A wheel's fixed axle has to slide into its fork from behind, with the wheel already on it, and stop where its end bolts line up. One seat on the inside of each fork side guides and carries it.

From the axle's centre, forward positive:

- Axle end 30 mm in diameter; a thicker shoulder begins 14 mm in from the fork's inner face
- The fork offers two 13.5 mm holes, 75.6 mm forward and 26 mm above and below; bolts come through them from outside, and nothing can be reached on the inside
- The fork side is 130 mm high and ends 110 mm behind the axle
- An M16 bolt enters each end of the axle through a 16.5 mm hole in the fork side, on the axle's centre
- Load: 2.2 kN upward, doubled for jolts
- Must fit left and right alike
- Mud and water; 80 a year

With no access from inside, the bolts must find their threads in the seat itself. At 12 mm thick it gives an M12 bolt one diameter of thread and leaves 2 mm to the axle's shoulder.

The axle runs in a slot of 30.5 mm that is open to the rear. Over its first 10 mm the mouth widens by 6 mm a side, which helps when a heavy wheel is being steered in. The slot's round end stops the axle 0.25 mm ahead of the centre of the fork's 16.5 mm hole, which is all the play that the M16 end bolt has there. The seat itself can shift 0.75 mm either way on its two M12 bolts, so these are tightened only once the end bolts are in.

Height is 90 mm, so about 30 mm of metal stands above and below the slot. Under 4.4 kN the bearing pressure is only 12 MPa, so mild steel S235 will do.

The outline is symmetrical about the slot. One laser-cut blank, tapped right through, therefore serves all four places. It is powder coated with the threads masked.

The part in CadQuery (millimetres):

```python
"""Axle seat. Own origin on the axle, which slides in from behind and stops in line with its bolts."""

import math
import cadquery as cq

ARM_ANGLE = 23
SCRAPER_TILT = 4
SCRAPER_BOLT = 80
SEAT_T, SEAT_H, SEAT_X, SEAT_PLAY = 12, 90, (-18, 96), 0.5  # inside the fork, behind its two bolt heads
AXLE_END_D = 30
SIDES = (1, -1)


def sin(angle):
    return math.sin(math.radians(angle))


def cos(angle):
    return math.cos(math.radians(angle))


SCRAPER_HOLES = [(-SCRAPER_BOLT * cos(ARM_ANGLE - SCRAPER_TILT), s * SCRAPER_BOLT * sin(ARM_ANGLE - SCRAPER_TILT)) for s in SIDES]
SEAT_BOLTS = [(-x, z) for x, z in SCRAPER_HOLES]

(back, front), half, r = SEAT_X, SEAT_H / 2, (AXLE_END_D + SEAT_PLAY) / 2

plate = (
    cq.Workplane("XY")
    .moveTo((back + front) / 2, 0)
    .rect(front - back, 2 * half)
    .extrude(SEAT_T)
    .edges("|Z")
    .fillet(10)
)

axle_slot = (
    cq.Workplane("XY")
    .moveTo(back, r + 6)
    .lineTo(back + 10, r)
    .lineTo(0, r)
    .threePointArc((r, 0), (0, -r))
    .lineTo(back + 10, -r)
    .lineTo(back, -r - 6)
    .close()
    .extrude(SEAT_T)
)

bolt_holes = cq.Workplane("XY").pushPoints(SEAT_BOLTS).circle(12 / 2).extrude(SEAT_T)

result = plate.cut(axle_slot).cut(bolt_holes)
```
